A desktop rack needs 3,000 left legs a year, for use indoors. Datum: x inward from the leg's outer side, y back from the base's lower front edge, z up from the foot seats, in mm.

- Cross member: flange top at z = 2, from x = 3.75 inward, back to y = 48. It has 6 mm pegs, 1.2 high, at (12, 41) and (29, 14). A foot's M6 stud rises at (22, 26). Its face leans back 10° from y = 0, with an inside bend reaching y = 4.2; stay behind the face.
- Upright: outer face at x = 2, M6 threads at y = 25.0, z = 14.9 and y = 28.4, z = 34.6. Its heel presses 930 N on z = 4, at x = 14 to 16, y = 52 to 62. The leg is earthed through the upright: where the side screws clamp them together, both faces are bare metal.
- Rear foot: M6 stud, seat at z = 0, y = 250 or more, 113 N.
- Equipment inboard of x = 27 slopes down rearwards; stay low there.
- End before y = 330.

Most of the depth goes where equipment cannot reach. The outer wall reaches z = 45, while the inner lip stops at z = 15. Between them lies a flat floor for the heel, and the whole leg is 40 mm wide. With the rear foot at y = 279, bending at the heel is 113 N x 222 mm = 25 N m, and 25 N m / 975 mm³ = 26 MPa.

It is 2 mm DC01, which fits the given faces at x = 2 and z = 4. It is turret punched, folded and powder coated, with the wall's inner face masked where the side screws clamp it to the upright, since paint there would cut the leg off from earth. The wall's front edge follows the 10° face, and floor and lip start at y = 6 to clear the cross member's bend.

The rear seat has to drop 2 mm to the front foot's level, so a boss with a 16 mm flat is embossed there. Both foot positions have 8.7 mm holes for self-clinching M6 nuts. Pegs and side screws get 6.6 mm holes.

The part in OpenSCAD (millimetres):

```openscad
// Leg left.

$fn = 96;

T = 2;
BEND_R = 1.5; // inside radius of every bend
BEND_OUT = BEND_R + T;
CORNER = 2; // free corners of legs and crossbar
DEPTH = 294;
BASE_H = 45;
LEAN = 10;
SIN = sin(LEAN);
COS = cos(LEAN);
TAN = tan(LEAN);
LEG_Z = T;
WEB_D = 40;
SCREW_PITCH = 20;
SCREW_HOLE = 6.6;
SIDE_SCREW_BACK = WEB_D / 2;
SIDE_SCREW_UP = 19;
SIDE_SCREW_UPS = [SIDE_SCREW_UP, SIDE_SCREW_UP + SCREW_PITCH];
NUT_HOLE = 8.7;
FLOOR_W = 40;
LIP_H = 15;
FLOOR_START = 6; // floor and lip run on into the crossbar
NOSE_Z = LEG_Z + BEND_OUT; // above its bend, the wall's front edge follows the lean
PEGS = [[12, 41], [29, 14]]; // in, y
FRONT_FOOT = [22, 26]; // in, y
REAR_FOOT = [FLOOR_W / 2, DEPTH - 15];
BOSS_D = 16; // embossed down to the crossbar's level, for the rear foot
eps = 0.01;

// [y, z] in the base of a point that lies behind the crossbar's face and up the lean
function leaning(back, up) = [back * COS + up * SIN, up * COS - back * SIN];

// extrudes a [y, z] outline along x, from just outside the wall
module from_side(x) {
    translate([-eps, 0, 0])
        rotate([90, 0, 90])
            linear_extrude(x + eps)
                children();
}

// section between the outer or inner faces of the bends, open-ended at the top
module channel(r, top) {
    hull() {
        for (x = [BEND_OUT, FLOOR_W - BEND_OUT])
            translate([x, NOSE_Z])
                circle(r);
        translate([BEND_OUT - r, NOSE_Z])
            square([FLOOR_W - 2 * (BEND_OUT - r), top - NOSE_Z]);
    }
}

// folded strip: wall, floor and lip
module strip() {
    translate([0, DEPTH + eps, 0])
        rotate([90, 0, 0])
            linear_extrude(DEPTH + eps)
                difference() {
                    channel(BEND_OUT, BASE_H + 1);
                    channel(BEND_R, BASE_H + 2);
                }
}

// the wall ends flush with the crossbar's face
module wall_outline() {
    hull() {
        polygon([[NOSE_Z * TAN, 0], [DEPTH, 0], [NOSE_Z * TAN, NOSE_Z]]);
        // free corners at the top
        for (y = [(BASE_H - CORNER) * TAN + CORNER / COS, DEPTH - CORNER])
            translate([y, BASE_H - CORNER])
                circle(CORNER);
    }
}

// floor and lip end behind it
module lip_outline() {
    hull() {
        translate([FLOOR_START, 0])
            square([DEPTH - FLOOR_START, LIP_H - CORNER]);
        // free corners at the top
        for (y = [FLOOR_START + CORNER, DEPTH - CORNER])
            translate([y, LIP_H - CORNER])
                circle(CORNER);
    }
}

module boss(h) {
    translate([REAR_FOOT.x, REAR_FOOT.y, 0])
        cylinder(h = h, r1 = BOSS_D / 2, r2 = BOSS_D / 2 + h);
}

module holes(points, d) {
    for (p = points)
        translate([p.x, p.y, -eps])
            cylinder(h = BASE_H, d = d);
}

module leg() {
    difference() {
        union() {
            intersection() {
                strip();
                union() {
                    from_side(BEND_OUT) wall_outline();
                    from_side(FLOOR_W + eps) lip_outline();
                }
            }
            boss(LEG_Z);
        }

        // side holes
        from_side(BEND_OUT)
            for (up = SIDE_SCREW_UPS)
                translate(leaning(T + SIDE_SCREW_BACK, up))
                    circle(d = SCREW_HOLE);

        // hollow of the boss
        translate([0, 0, T])
            boss(T + eps);

        holes([FRONT_FOOT, REAR_FOOT], NUT_HOLE);
        holes(PEGS, SCREW_HOLE);
    }
}

leg();
```
